The long lift cylinders of a stacker stand beside the mast, bolted down at the foot. Near the top each needs a holder that keeps it from swaying but lets it move lengthwise.

Take the upright's back face as the datum. The barrel is 50 in diameter and its axis stands 27 off that face. The face is flat from 52 on one side of the axis to 67 on the other. The upright's web is 15 thick and its far side is a roller track, so nothing may reach through.

Allow 500 N sideways in any direction. The cylinder is already standing when the holder goes on, and it must come out for new seals. Dry indoor use, 300 a year.

The holder is a U that slips over the standing barrel from outside and is screwed to the upright. It is laser-cut from 20 mm S355 plate: 58 deep, 86 wide, with a 50.6 bore that runs out parallel to the open side. The 0.3 mm behind the barrel and on both its sides steadies it without clamping it. Toward the upright the U is open: there the barrel can move 27 - 25 = 2 mm, and then leans on the upright's face, which takes the 500 N in that direction.

Two M8 x 70 screws run through the full depth, 33 either side of the axis. They end 12 mm into the 15 mm web, short of the track. Their 9 mm holes are drilled through the edge of the plate, and 20 mm of thickness leaves 5.5 on each side of them.

Behind the barrel 5.7 mm of steel remain. Taken as a plain beam between the screws, that strip sees 500 N x 66 / 4 / 108 mm³ = 76 MPa.

The part in build123d (millimetres):

```python
"""Ram saddle. From the back of the outer upright round the barrel."""

from build123d import *

OUTER_X = 333
RAM_X = 360
RAM_Y = 632
RAM_D = 50
SADDLE_HOLES = (RAM_Y - 33, RAM_Y + 33)
SADDLE_L = 58
SADDLE_T = 20
CLEAR = {3: 3.4, 4: 4.5, 5: 5.5, 6: 6.6, 8: 9, 10: 11, 12: 13.5, 16: 17.5}
X = Vector(1, 0, 0)
Z = Vector(0, 0, 1)
CUT, ON_BASE = Mode.SUBTRACT, (Align.CENTER, Align.CENTER, Align.MIN)


def block(x, y, z, mode=Mode.ADD):
    """A block between the pairs x, y and z."""
    with Locations(tuple(sum(pair) / 2 for pair in (x, y, z))):
        Box(*(abs(b - a) for a, b in (x, y, z)), mode=mode)


def peg(d, spots, way, length, mode=Mode.ADD):
    """A cylinder from each spot along way."""
    with Locations(*[Plane(spot, z_dir=way) for spot in spots]):
        Cylinder(d / 2, length, align=ON_BASE, mode=mode)


def bore(d, spots, way, depth):
    peg(d, spots, way, depth, CUT)


def outline(corners, plane=Plane.XY):
    """A sketch through corners (a, b) or (a, b, radius)."""
    with BuildSketch(plane) as sketch:
        Polygon(*[c[:2] for c in corners], align=None)
        for a, b, radius in (c for c in corners if len(c) == 3):
            fillet(sketch.vertices().sort_by_distance((a, b, 0))[0], radius)
    face = sketch.sketch.face()
    return face if face.normal_at().dot(plane.z_dir) > 0 else -face


with BuildPart() as part:
    extrude(outline([(0, -43), (SADDLE_L, -43, 2), (SADDLE_L, 43, 2), (0, 43)]), SADDLE_T)
    bore(RAM_D + 0.6, [(RAM_X - OUTER_X, 0, 0)], Z, SADDLE_T)
    block((0, RAM_X - OUTER_X), (-RAM_D / 2 - 0.3, RAM_D / 2 + 0.3), (0, SADDLE_T), CUT)
    bore(CLEAR[8], [(0, y - RAM_Y, SADDLE_T / 2) for y in SADDLE_HOLES], X, SADDLE_L)

result = part.part
```
